A robot's column must turn 235 degrees each way and then stop. A fixed stop can't do that, so design the piece between column and carriage that makes it possible.

Zero is the top face of the drive's housing, which is fixed to the carriage.
- Gear unit on the axis: flange 84 mm in diameter up to 7 mm, screw heads within 79.5 mm diameter up to 10, then a 64 mm body.
- Fixed dog: 24 degrees wide, radius 44.6 to 50.5, top at 11.5, on a foot 52 degrees wide and 3 mm high that reaches in to radius 42.5. Screw heads on a 95 mm circle reach 3 mm, beside the dog 6 mm.
- Column: 101 mm diameter, underside at 19.3; its screw heads hang down to 16.3 on a 95 mm circle. Its finger is 20 degrees wide, radius 34.5 to 41.5, and reaches down to 13.3. At mid-travel it is opposite the dog.
- Two urethane buffers, 8 wide, 6 high and 80 degrees long at 38 mm radius, go into your part and meet the finger.

The stop takes 11 J, and the drive can push with 31 N m. 200 a year.

The 235 degrees are split in two. A lug 26 degrees wide meets the 24 degree dog after 180 - 25 = 155 degrees. The finger's track has 180 degrees free between the buffers, so the 20 degree finger moves 80 each way. Together that is 235. The lug's roots are relieved for this. The dog's sharp inner corner passes only 0.4 mm outside the ring's wall, and would strike a plain 2.2 mm cutter radius there 1.1 degrees before the flanks meet, dent the ring and wedge it sideways. So at each root the cutter runs on, 0.8 mm into the wall and 0.6 mm into the lug. The corner stays 0.3 mm clear, and the wall keeps 1.3 mm round the gear unit's flange and 1.1 mm at the height of the track's floor.

The ring rests on the gear unit's flange, centred by an 84.15 mm bore, and clears the screw heads inside. Its top at 19 mm leaves 0.3 mm under the column, so it is captive without a fastener.

The lug starts at 6.5 mm, above the heads beside the dog, and joins a full rim of 101 mm diameter from 12 to 15.7 mm. The rim passes over the dog and under the column's heads. Outside the reliefs the flanks meet from 47.1 to 50.5 mm radius, so at 31 N m the lug takes about 31 / 0.0488 = 640 N. The impact is harder: if a buffer gives 10 mm in taking the 11 J, its force peaks near 2 x 11 / 0.01 = 2,200 N, which is 1,710 N at the lug's larger radius. On the lug's root, 19.5 x 5.5 mm between the reliefs, that is a shear of 16 MPa, and on the 3.4 x 5 mm of flank that meets the dog a pressure of 100 MPa. 6061 bears both.

The ring is turned from a sawn slice. The mill cuts away the material beside the lug from below and the track, floor at 12 mm, from above. Then it is anodised.

The part in build123d (millimetres):

```python
"""Stop ring."""

import math
from build123d import *

COLUMN_D = 101
REDUCER_D = 64
REDUCER_FLANGE_D, REDUCER_FLANGE_T = 84, 7
TRACK_R = 38
TRACK_W = 8.6
FINGER_ANGLE = 20
TURN_BUFFER = (8, 6, 80)
TURN_STOP = 235
STOP_RING_D, STOP_RING_Z, STOP_RING_TOP, STOP_TRACK_Z, STOP_LUG_Z, STOP_LUG_ANGLE = 88.4, 3.5, 19, 12, 6.5, 26
DOG_ANGLE = 24


def ring(pcd, count, start=0):
    return [(pcd / 2 * math.cos(a), pcd / 2 * math.sin(a)) for a in (math.radians(start + 360 * k / count) for k in range(count))]


def half_section(profile):
    """The face to revolve, from corners (diameter, z) or (diameter, z, chamfer)."""
    return Face(Wire.make_polygon([(r, 0, z) for r, z in chamfered(profile)]))


def chamfered(profile):
    corners, points = [Vector(p[0] / 2, p[1]) for p in profile], []
    for k, (corner, given) in enumerate(zip(corners, profile)):
        neighbours = (corners[k - 1], corners[(k + 1) % len(corners)])
        points += [corner + (n - corner).normalized() * given[2] for n in neighbours] if len(given) > 2 else [corner]
    return [(p.X, p.Y) for p in points]


def round_corners(radius):
    """Gives the pocket that is being sketched the inside corners that a cutter leaves; a negative radius rounds the corners that stand into it."""
    offset(amount=-radius)
    offset(amount=radius)


def sector(inner, outer, angle, middle=0):
    """The part of a ring that lies about that direction."""
    with BuildSketch() as part:
        Circle(outer)
        Circle(inner, mode=Mode.SUBTRACT)
        Polygon((0, 0), *[ring(4 * outer, 1, middle + angle * k / 4)[0] for k in range(-2, 3)], align=None, mode=Mode.INTERSECT)
    return part.sketch


STOP_RING = [(REDUCER_D + 0.8, STOP_RING_TOP, 0.3), (STOP_RING_D, STOP_RING_TOP, 0.3), (STOP_RING_D, STOP_RING_TOP - 3.3), (COLUMN_D, STOP_RING_TOP - 3.3, 0.3), (COLUMN_D, STOP_LUG_Z, 0.3),
             (STOP_RING_D, STOP_LUG_Z), (STOP_RING_D, STOP_RING_Z, 0.3), (REDUCER_FLANGE_D + 0.15, STOP_RING_Z, 0.4), (REDUCER_FLANGE_D + 0.15, REDUCER_FLANGE_T), (81, REDUCER_FLANGE_T),
             (81, REDUCER_FLANGE_T + 3.5), (REDUCER_D + 0.8, REDUCER_FLANGE_T + 3.5, 0.3)]
STOP_RING_SWING = 180 - (STOP_LUG_ANGLE + DOG_ANGLE) / 2
TURN_FREE = 2 * (TURN_STOP - STOP_RING_SWING) + FINGER_ANGLE
LUG_ROOTS = [ring(STOP_RING_D + 2.8, 1, side * (STOP_LUG_ANGLE / 2 + 2))[0] for side in (-1, 1)]  # the cutter's middle where it relieves them

with BuildPart() as stop:
    revolve(half_section(STOP_RING), Axis.Z)
    with BuildSketch():  # what is milled away beside the lug
        add(sector(STOP_RING_D / 2, COLUMN_D, 360 - STOP_LUG_ANGLE, 180))
        with Locations(*LUG_ROOTS):  # clears the dog's sharp inner corners, so that the flanks meet
            Circle(2.2)
    extrude(amount=STOP_TRACK_Z, mode=Mode.SUBTRACT)
    with BuildSketch(Plane.XY.offset(STOP_TRACK_Z)):  # the track, open toward the reducer
        add(sector(REDUCER_D / 4, TRACK_R + TRACK_W / 2, TURN_FREE + 2 * TURN_BUFFER[2]))
        round_corners(2.2)
    extrude(amount=STOP_RING_TOP, mode=Mode.SUBTRACT)

result = stop.part
```
